Design the pivot that joins one flank of a motion platform's leg to a pillow block. The leg rocks up to 6° either way. 600 a year, indoors.

Datum: the leg's aluminium flank, on the hinge axis.
- In the flank: a 25 mm bore, 24 mm deep, and four M6 threads, 14 mm deep, on a 44 mm circle. The flank ends 22.3 mm below the axis.
- The bearing's inner ring has a 20 mm bore with 1 mm chamfers. It lies from 12.7 to 43.7 mm outside the flank and is held by grub screws. The ring must stop against the pivot.
- Load: up to 4.5 kN across the axis, about 6 kN in an emergency stop, at 31 mm from the flank.
- Room: the base plate is 33.3 mm below the axis. The pillow block's foot starts 12 mm from the flank and rises to 19.3 mm below the axis.
- The leg must be removable from its bearings without losing alignment.

The load bends the pivot, so the bearing's bore sets the weak section. At the ring's inner end the lever is 31 − 12.7 = 18.3 mm: 4.5 kN gives 82 N·m, or 105 MPa in a 20 mm journal, and 140 MPa in an emergency stop. C45 bar, turned, carries that without heat treatment. A 1 mm fillet at the journal's root fits the ring's chamfer.

At the flank the moment is 140 N·m. A spigot alone would work loose in aluminium, so it only centres, 10 mm deep, and a 58 mm flange takes the bending. With the four M6 screws the most loaded one sees about 1.8 kN. The flange clears the base by 4 mm.

The pillow block's foot leaves just 2 mm in front of the 10 mm flange. The screw heads are therefore sunk 6.2 mm. A 26 mm collar ends at 12.7 mm and is the stop for the ring.

The part in FreeCAD (millimetres):

```python
"""Hinge stub."""

import FreeCAD as App
import Part
from FreeCAD import Vector

CLEAR = {4: 4.5, 5: 5.5, 6: 6.6, 8: 9}
LEAD_IN = 0.5  # the ends of spigot and journal are chamfered by twice this
PILOT_PLAY = 0.04  # half of it comes off the spigot's diameter
PILLOW_X = 93
PILLOW_BORE = 20
PILLOW_LONG = 18.3
HOUSING_W = 124
STUB_SEAT, STUB_SHANK, STUB_COLLAR, STUB_FILLET = 25, 10, 26, 1
STUB_SPIGOT = STUB_SEAT - PILOT_PLAY / 2
STUB_FLANGE_D, STUB_FLANGE_T, STUB_PCD = 58, 10, 44
STUB_SINK_D = 11
STUB_SINK = 6.2
STUB_SCREWS = [(sx * STUB_PCD / 8**0.5, sy * STUB_PCD / 8**0.5) for sx in (-1, 1) for sy in (-1, 1)]
STUB_JOURNAL, STUB_JOURNAL_L = PILLOW_BORE - 0.02, 30
STUB_COLLAR_L = PILLOW_X - PILLOW_LONG - HOUSING_W / 2

end = STUB_COLLAR_L + STUB_JOURNAL_L
stub = Part.makeCylinder(STUB_SPIGOT / 2, STUB_SHANK, Vector(0, 0, -STUB_SHANK))
stub = stub.fuse(Part.makeCylinder(STUB_FLANGE_D / 2, STUB_FLANGE_T))
stub = stub.fuse(Part.makeCylinder(STUB_COLLAR / 2, STUB_COLLAR_L))
stub = stub.fuse(Part.makeCylinder(STUB_JOURNAL / 2, end)).removeSplitter()

circles = [e for e in stub.Edges if isinstance(e.Curve, Part.Circle)]
rims = [e for e in circles if min(abs(e.CenterOfMass.z + STUB_SHANK), abs(e.CenterOfMass.z - end)) < 0.01]
stub = stub.makeChamfer(2 * LEAD_IN, rims)

circles = [e for e in stub.Edges if isinstance(e.Curve, Part.Circle)]
shoulder = [e for e in circles if abs(e.CenterOfMass.z - STUB_COLLAR_L) < 0.01]
stub = stub.makeFillet(STUB_FILLET, [min(shoulder, key=lambda e: e.Curve.Radius)])

for x, y in STUB_SCREWS:
    hole = Part.makeCylinder(CLEAR[6] / 2, STUB_FLANGE_T + 2, Vector(x, y, -1))
    sink = Part.makeCylinder(STUB_SINK_D / 2, STUB_SINK + 1, Vector(x, y, STUB_FLANGE_T - STUB_SINK))
    stub = stub.cut(hole).cut(sink)

result = stub
Part.show(result)
```
